A small optical sensor warns a hospital delivery robot of stairs and drops; this part holds it in an end panel and keeps its aim. The panel is 5 mm thick, with an opening of 30 × 24 mm, corners of 6 mm radius, centred 191 mm above the floor. A lid begins 16 mm above that centre, behind the panel too. The sensor's body is 20 × 11 × 7 mm with corners of 2 mm radius, and its lens, 15.4 × 8.4 mm with corners of 3 mm radius, stands 1.5 mm forward of it. It must look 20° below level from a height of 187 mm, shaded from the ceiling lights. The outside is wiped daily, and there is no load beyond a cleaner's hand. Production takes 400 a year.

At 20° down from 187 mm, the sensor meets the floor 187 / tan 20° = 514 mm ahead. The part has to hold that angle in a vertical panel and shade the lens. This takes a sloping face, a sloping pocket and a brow in a piece 30 mm wide. Resin printing makes all three without a tool, which suits 400 a year.

The body fills the opening with 0.2 mm to spare all round. Its brow stands 10 mm proud of the panel and is level underneath, and the face below it slopes back at 20°. The lens window is 16 × 9 mm in a 1.5 mm wall, so the lens ends about flush. Behind it a pocket of 20.4 × 11.4 mm guides the sensor's body.

The brow's reach comes from the ceiling lights. The sloping face ends 3 mm proud of the panel. A brow that ended there too would lie in the lens's own plane and shade it only from lights steeper than 70° above level, so ceiling lights farther ahead would shine on it. The brow therefore goes on for another 7 mm. Its edge lies 11 mm above the lens's lower rim and 11 mm ahead of it, which shades the whole lens down to 45°. It stays 40° above the sensor's line of sight. The edge is 2 mm high and rounded above and below, since a thin one would chip and be sharp to the cleaner's hand.

A 2 mm flange, 42 × 30 mm, is bonded behind the panel. It sits 1 mm low, so its top stays 2 mm under the lid. The part is printed standing on this flange.

The model, in CadQuery:

```python
"""Sensor hood. A brow in the panel; the face under it looks down.

z counts from the floor, x from the middle of the opening. The panel's outer face lies at y = -412 and looks toward -y.
"""

import math
import cadquery as cq

BOND = 0.1  # bond line of glue or transfer tape
BASE_Y = 412
PANEL_T = 5
FLOOR_EYE, FLOOR_EYE_Z, FLOOR_TILT = (16, 9), 187, 20  # it meets the floor 514 mm ahead
HOOD, HOOD_Z, HOOD_R, HOOD_PROUD, HOOD_BROW_Z = (30, 24), 191, 6, 3, 194  # the sloping face meets the brow 3 proud
BROW_PROUD, BROW_EDGE, BROW_R = 10, 2, 0.5  # it shades the lens from lights steeper than 45 deg; its edge is blunt


def tan(degrees):
    return math.tan(math.radians(degrees))


def cos(degrees):
    return math.cos(math.radians(degrees))


def sin(degrees):
    return math.sin(math.radians(degrees))


def window(workplane, size, radius, depth):
    """A rounded rectangle about the workplane's origin, extruded."""
    return workplane.sketch().rect(*size).vertices().fillet(radius).finalize().extrude(depth)


def at_y(y, z):
    """A workplane with u = x and v = z, its origin at height z; it looks toward -y."""
    return cq.Workplane("XZ", origin=(0, y, z))


FLOOR_LOOK = cq.Plane(
    origin=(0, (HOOD_BROW_Z - FLOOR_EYE_Z) * tan(FLOOR_TILT) - HOOD_PROUD - BASE_Y, FLOOR_EYE_Z),
    xDir=(1, 0, 0),
    normal=(0, -cos(FLOOR_TILT), -sin(FLOOR_TILT)),
)
FLOOR_SENSOR, HOOD_T = (20, 11, 7), 1.5

back, top = PANEL_T + BOND - BASE_Y, HOOD_Z + HOOD[1] / 2
bottom = HOOD_Z - HOOD[1] / 2
brow_root, brow_tip = -BASE_Y - HOOD_PROUD, -BASE_Y - BROW_PROUD

# the side view: the sloping face, the room under the brow and the brow
profile = [
    (back, bottom),
    (brow_root + (HOOD_BROW_Z - bottom) * tan(FLOOR_TILT), bottom),
    (brow_root, HOOD_BROW_Z),
    (brow_tip, HOOD_BROW_Z),
    (brow_tip, HOOD_BROW_Z + BROW_EDGE),
    (-BASE_Y, top),
    (back, top),
]
hood = (
    cq.Workplane("YZ")
    .polyline(profile)
    .close()
    .extrude(HOOD[0] / 2, both=True)
    .edges("|X")
    .edges("<Y")
    .fillet(BROW_R)
    .intersect(window(at_y(back, HOOD_Z), [size - 0.4 for size in HOOD], HOOD_R, PANEL_T + BOND + BROW_PROUD))
    .union(window(at_y(back, HOOD_Z - 1), (HOOD[0] + 12, HOOD[1] + 6), 3, -2))
    .cut(window(cq.Workplane(FLOOR_LOOK), FLOOR_EYE, 3, -HOOD_T))
    .cut(
        window(
            cq.Workplane(FLOOR_LOOK).workplane(offset=-HOOD_T),
            [size + 0.4 for size in FLOOR_SENSOR[:2]],
            2,
            -20,
        )
    )
)

result = hood
```
